A small servo is closed from below by this cover, which also takes the heads of the four screws that clamp the whole case, 3.2 mm across and 1.4 mm high, at (±17.9, ±7.4) from mid-case. Heights run from the servo's base: the case above is 41 x 20 mm, ends at 3.5 mm and has a rebate 39.4 x 18.4 mm and 0.8 mm deep; a circuit board 34.8 x 16.2 mm, with its corners cut off by 4 mm, has its underside at 3.2 mm and parts hanging below it; and a soft lead boot with a neck 5.6 mm wide and 2.8 mm high leaves one end, centred at 2.5 mm, and must be gripped. The servo may stand on this face, so nothing may project, and 200,000 are needed a year.

Depth is the scarce thing here: floor, board parts and screw heads share 3.5 mm. The floor is therefore 1.1 mm thick, and the side walls are 1.5 mm at the seam. It is moulded in PA6-GF30 with a straight pull.

The screw heads sit in 3.5 mm bores, 2.4 mm deep, which sinks them about 1 mm inside the base and leaves 1.9 mm of post under each. A lip 0.8 mm high locates the cover in the rebate with 0.1 mm of play, enough because no shaft depends on it.

The boot's notch is open at the top, so the mould's core forms it. Its floor is at 1.3 mm, and the neck is squeezed when the screws pull the case shut. Two small ribs end 0.2 mm under the board's long edges and support it if it is pushed down. The outline is 40.6 x 19.6 mm, just inside the case.

The model, in CadQuery:

```python
"""Bottom cover."""

import math
import cadquery as cq

CASE_L = 41.0
CORNER_R = 1.0
WALL, DRAFT, INSIDE_R = 1.1, 0.5, 0.3
LEAD_IN = 0.15
LOW_SEAM = 3.5
LIP_H = 0.8
LIP_PLAY = 0.1
LOW_REBATE = (39.4, 18.4)
POST_X = 17.9
POST_Y = 7.4
POSTS = [(i * POST_X, j * POST_Y) for i in (-1, 1) for j in (-1, 1)]
SCREW_HOLE = 2.0
HEAD_BORE, HEAD_Z = 3.5, 2.4
BASE_L, BASE_W, BASE_EDGE_R = 40.6, 19.6, 0.4
BASE_WALL, BASE_POST_R = 1.5, 2.4
REST_X, REST_Y, REST_W, REST_PLAY = -3.0, 7.5, 0.9, 0.2  # ribs that hold the board's edges
BOARD_Z = 3.2
BOOT_Z = 2.5
NOTCH = (5.6, 2.4, 0.3)
NECK_L = (CASE_L - BASE_L) / 2 + BASE_WALL + 0.05


def drafted(outline, z, depth, end_r):
    """An outline drawn down from height z, narrowing by the mould's draft, its far end rounded."""
    prism = cq.Workplane("XY", origin=(0, 0, z)).placeSketch(outline).extrude(-depth, taper=DRAFT)
    return prism.faces("<Z").edges().fillet(end_r)


def plan(length, width, radius=CORNER_R):
    """A rounded rectangle about the middle of the case."""
    return cq.Sketch().rect(length, width).vertices().fillet(radius).reset()


def room_plan(length, width, post_r):
    """The inside of a case part, with a screw post in each corner."""
    corners = [(x + math.copysign(post_r, x), y + math.copysign(post_r, y)) for x, y in POSTS]
    return (
        cq.Sketch()
        .rect(length, width)
        .push(corners)
        .rect(4 * post_r, 4 * post_r, mode="s")
        .reset()
        .vertices("not (<X or >X or <Y or >Y)")
        .fillet(post_r)
        .reset()
        .vertices("<X or >X or <Y or >Y")
        .fillet(INSIDE_R + 0.2)
        .reset()
    )


rim = LOW_SEAM + LIP_H
lip = (
    cq.Workplane("XY", origin=(0, 0, LOW_SEAM))
    .placeSketch(plan(*[size - 2 * LIP_PLAY for size in LOW_REBATE], 0.5))
    .extrude(LIP_H)
    .faces(">Z")
    .edges()
    .chamfer(LEAD_IN)
)
room = drafted(
    room_plan(BASE_L - 2 * BASE_WALL, BASE_W - 2 * BASE_WALL, BASE_POST_R), rim, rim - WALL, INSIDE_R
)
cover = drafted(plan(BASE_L, BASE_W), LOW_SEAM, LOW_SEAM, BASE_EDGE_R).union(lip).cut(room)

# Notch for the boot
width, height, radius = NOTCH
notch = (
    cq.Workplane("YZ", origin=(-CASE_L / 2, 0, BOOT_Z + height / 2))
    .rect(width, 2 * height)
    .extrude(NECK_L + INSIDE_R)
    .edges("|X")
    .fillet(radius)
)
cover = cover.cut(notch)

# Sunk screw holes and board rests
cover = (
    cover.faces("<Z")
    .workplane(origin=(0, 0, 0))
    .pushPoints(POSTS)
    .cboreHole(SCREW_HOLE, HEAD_BORE, HEAD_Z)
)
rests = (
    cq.Workplane("XY", origin=(0, 0, WALL))
    .pushPoints([(REST_X, side * (REST_Y + 0.7)) for side in (-1, 1)])
    .box(REST_W, 1.4, BOARD_Z - REST_PLAY - WALL, centered=(True, True, False))
)

result = cover.union(rests)
```
